A microscope objective refocuses by 0.15 mm on two parallel spring leaves, each 34 mm wide, and this part keeps the leaves apart at their fixed end. At their moving end the leaves lie on a carrier 8 mm high, and any difference in height would tilt the objective; from the middle of the clamped end, M2.5 screws pass at 13.5 mm each way and 3 mm dowels at 8 mm each way, and the leaves must start to bend 4 mm from that row. The cavity is 40 mm wide with a wall 4.5 mm behind the row, the leaves bring in about 10 N and 70 N mm, and the yearly number is 80.

Height is what matters here: the block is faced to the carrier's 8 mm, so the leaves stay parallel as they bend. The load is small and purely clamped, so 6061-T6 is strong enough. It is milled, tumbled and anodised.

At 8 mm wide, its edge lies 4 mm from the screw row, exactly where bending has to start, and 0.5 mm remains to the wall behind. At 36 mm long it supports the leaves over their whole width with 1 mm beyond each side.

The dowel holes are 3.02 mm, close enough to locate, while the screws pass through 2.9 mm holes and only clamp. About 2.5 mm of metal remains between neighbouring holes and to the long edges.

CAD program (CadQuery, mm):

```python
"""Leaf spacer, drawn where it sits: x and y from the objective's axis, z from the underside of the objective's mover. The middle of the clamped end is at x = 0, y = -42."""

import cadquery as cq

CLEARANCE = {2: 2.4, 2.5: 2.9, 3: 3.4, 4: 4.5, 5: 5.5, 6: 6.6}
CARRIER_Z = (5.2, 13.2)
LEAF_W = 34
LEAF_SCREW_X = 13.5
LEAF_SCREW_Y = (-42, -20)
LEAF_CLAMP = (8, 2)
LEAF_PIN_X = 8
LEAF_PIN_FIT = 3.02


def pair(*values):
    """Each value with its mirror image."""
    return sorted({sign * v for v in values for sign in (-1, 1)})


spacer = (
    cq.Workplane("XY", origin=(0, LEAF_SCREW_Y[0], CARRIER_Z[0]))
    .rect(LEAF_W + 2, LEAF_CLAMP[0])
    .extrude(CARRIER_Z[1] - CARRIER_Z[0])
    .edges("|Z")
    .fillet(1)
    .workplane(origin=(0, LEAF_SCREW_Y[0], CARRIER_Z[1]))
    if False
    else cq.Workplane("XY", origin=(0, LEAF_SCREW_Y[0], CARRIER_Z[0]))
    .rect(LEAF_W + 2, LEAF_CLAMP[0])
    .extrude(CARRIER_Z[1] - CARRIER_Z[0])
    .edges("|Z")
    .fillet(1)
)
spacer = (
    spacer.faces(">Z")
    .workplane(origin=(0, LEAF_SCREW_Y[0], CARRIER_Z[1]))
    .pushPoints([(x, 0) for x in pair(LEAF_SCREW_X)])
    .hole(CLEARANCE[2.5])
    .faces(">Z")
    .workplane(origin=(0, LEAF_SCREW_Y[0], CARRIER_Z[1]))
    .pushPoints([(x, 0) for x in pair(LEAF_PIN_X)])
    .hole(LEAF_PIN_FIT)
)

result = spacer
```
